Design the bearing block for the worm that turns a solar tracker's head. It also hoods the worm's grease. Datum: worm axis and mid-length, + toward the driven end, mm.

- **Bearings, 32 outside:** a 3201 at −67.9 to −52 takes thrust both ways; a 6201 at 52 to 62 floats. The worm is 28 thick and goes in endways.
- **Wheel:** radius 69.2, 16 thick, centre 78.2 to the left at worm height, looking toward the driven end. Its 8 mm cam pin, at radius 47.5, stands 20 above the worm axis.
- **Chassis:** pads 22 below the axis, M6 threads 22 to each side at ±60. 8 mm hollow dowels stand 5 proud at two opposite corners: +60 on the wheel's side and −60 on the other.
- **Motor plate:** at +68, M4 screws 13 to each side, 17 above the axis.
- **Room:** a post 35 outboard; beyond −69 the cover is 21.5 above the axis.

The worm pushes 2,500 N endways and 900 N away from the wheel. 2,000 a year.

Both worm bearings must lie in line and at the right distance from the wheel. So one piece of 6061-T6 flat bar, 56 x 44 x 142 mm, holds both, and the two seats are bored on one axis. Two dowels place it on the chassis.

The thrust bearing sits between a circlip and a 3 mm lip. The lip's 29 mm bore lets the 28 mm worm through and leaves 144 mm² of shoulder. The bearing's corner radius of 0.6 mm takes part of that, so 84.5 mm² bears: 2,500 / 84.5 = 30 MPa. The other seat has no shoulder, so its bearing can float.

A pocket, open downward and toward the wheel, takes the worm. The wheel's rim enters the block over a length of 95 mm, so the pocket is 100 mm long. Its 5 mm roof and 4 mm outer wall catch the grease that the worm throws up and outward; what drops lands on the chassis.

The cam pin would cut 1.3 mm into the roof's edge. A 6 mm notch there gives it 4.7 mm of clearance. The plain end is lowered by 2 mm to pass under the cover.

CAD program (FreeCAD, mm):

```python
"""Worm block. Both seats lie in one bore. The pocket is open to the foot (+y) and to the wheel, and hoods the worm's grease; a notch in its roof lets the cam pin by."""

import FreeCAD as App
import Part
from FreeCAD import Vector
from math import asin, cos, degrees, pi, radians

LEAD_IN = 0.5  # chamfer at the mouth of a seat
WORM_MODULE = 2
WHEEL_TEETH = 66
WORM_PITCH_D = 24
WORM_ANGLE = degrees(asin(WORM_MODULE / WORM_PITCH_D))  # under 5 degrees: it holds without current
WORM_LEAD = pi * WORM_MODULE / cos(radians(WORM_ANGLE))
WHEEL_PITCH_D = WORM_LEAD * WHEEL_TEETH / pi
WORM_X = (WHEEL_PITCH_D + WORM_PITCH_D) / 2
WORM_BEARING, FIXED_BEARING = (12, 32, 10), (12, 32, 15.9)  # a 6201 floats at the driven end; a 3201 takes the thrust both ways
WORM_CIRCLIP, WORM_GROOVE = (33.7, 27.4, 1.2), 1.3  # DIN 472 32x1.2
WORM_SHOULDER = 52
SLIDE_FIT = 0.01
BLOCK_WIDTH, BLOCK_HEIGHT, BLOCK_THICK, BLOCK_TAIL, BLOCK_SCREW_X, BLOCK_LIP, BLOCK_LIP_D = 56, 44, 16, 22, 22, 3, 29
BLOCK_WALL, BLOCK_ROOF, BLOCK_NOTCH, BLOCK_STEP, POCKET_R = 4, 5, (6, 90), (7, 2), 9
RING_DOWEL, DOWEL_DEPTH = (8, 0.9, 10), 5.6  # diameter, wall, length; its holes in block and chassis
PLATE_SCREWS = [(-13, -17), (13, -17)]
PITCH = {2: 0.4, 3: 0.5, 4: 0.7, 5: 0.8, 6: 1, 8: 1.25}  # ISO 261 coarse
CLEAR = {2: 2.4, 3: 3.4, 4: 4.5, 5: 5.5, 6: 6.6, 8: 9}  # ISO 273 medium
BLOCK_SCREWS = [(WORM_X + x, s * (WORM_SHOULDER + BLOCK_THICK / 2)) for x in (-BLOCK_SCREW_X, BLOCK_SCREW_X) for s in (-1, 1)]
BLOCK_DOWELS = BLOCK_SCREWS[1:3]
BLOCK_ENDS, FIXED_Z = (-WORM_SHOULDER - BLOCK_TAIL, WORM_SHOULDER + BLOCK_THICK), -WORM_SHOULDER - FIXED_BEARING[2]
BLOCK_THREADS = (4, PLATE_SCREWS, BLOCK_ENDS[1], BLOCK_ENDS[1] - 9)
TOP = App.Placement()
FRONT = App.Placement(Vector(0, 0, 0), App.Rotation(Vector(1, 0, 0), 90))  # x along x, y along z, normal -y
CENTRE = [(0, 0)]


def slab(x0, x1, y0, y1, start, end, r=0, on=TOP):
    """A box from start to end along the plane's normal; r rounds its four corners."""
    box = Part.makeBox(x1 - x0, y1 - y0, end - start, Vector(x0, y0, start))
    if r:
        box = box.makeFillet(r, [e for e in box.Edges if abs(e.tangentAt(e.FirstParameter).z) > 0.5])
    return box.transformed(on.toMatrix())


def holes(d, at, start, end, on=TOP):
    return [Part.makeCylinder(d / 2, end - start, Vector(x, y, start)).transformed(on.toMatrix()) for x, y in at]


def tapped(size, at, start, end):
    """Blind threads; the tap drill goes three pitches further and ends in its point."""
    way, core = (1 if end > start else -1), (size - PITCH[size]) / 2
    floor = end + way * 3 * PITCH[size]
    axis = Vector(0, 0, way)
    tools = []
    for x, y in at:
        tools.append(Part.makeCylinder(size / 2, abs(end - start), Vector(x, y, start), axis))
        tools.append(Part.makeCylinder(core, abs(floor - end), Vector(x, y, end), axis))
        tools.append(Part.makeCone(core, 0, 0.6 * core, Vector(x, y, floor), axis))
    return tools


def bored(d, start, end):
    """A seat with a lead-in at its mouth."""
    axis = Vector(0, 0, 1 if end > start else -1)
    return [
        Part.makeCylinder(d / 2, abs(end - start), Vector(0, 0, start), axis),
        Part.makeCone(d / 2 + LEAD_IN, d / 2, LEAD_IN, Vector(0, 0, start), axis),
    ]


def block_feet(places):
    """Places on the chassis, as x and z of the worm block."""
    return [(x - WORM_X, y) for x, y in places]


x, y, seat = BLOCK_WIDTH / 2, BLOCK_HEIGHT / 2, WORM_BEARING[1] + SLIDE_FIT
block = slab(-x, x, -y, y, *BLOCK_ENDS)
cuts = [
    slab(-2 * x, x - BLOCK_WALL, BLOCK_LIP - WORM_SHOULDER, WORM_SHOULDER - 1, -y, y - BLOCK_ROOF, POCKET_R, FRONT),
    slab(-2 * x, BLOCK_NOTCH[0] - x, -BLOCK_NOTCH[1] / 2, BLOCK_NOTCH[1] / 2, 0, y, POCKET_R, FRONT),
    slab(-x, x, -y, BLOCK_STEP[1] - y, BLOCK_ENDS[0], BLOCK_ENDS[0] + BLOCK_STEP[0]),  # clears the cover
]
cuts += holes(BLOCK_LIP_D, CENTRE, *BLOCK_ENDS)
cuts += bored(seat, BLOCK_ENDS[0], -WORM_SHOULDER)
cuts += bored(seat, BLOCK_ENDS[1], WORM_SHOULDER - 2)
cuts += holes(WORM_CIRCLIP[0], CENTRE, FIXED_Z - WORM_CIRCLIP[2], FIXED_Z - WORM_CIRCLIP[2] + WORM_GROOVE)
cuts += holes(CLEAR[6], block_feet(BLOCK_SCREWS), -y, y, FRONT)
cuts += holes(RING_DOWEL[0] + SLIDE_FIT, block_feet(BLOCK_DOWELS), -y, DOWEL_DEPTH - y, FRONT)
cuts += tapped(*BLOCK_THREADS)
for tool in cuts:
    block = block.cut(tool)

result = block.removeSplitter()
Part.show(result)
```
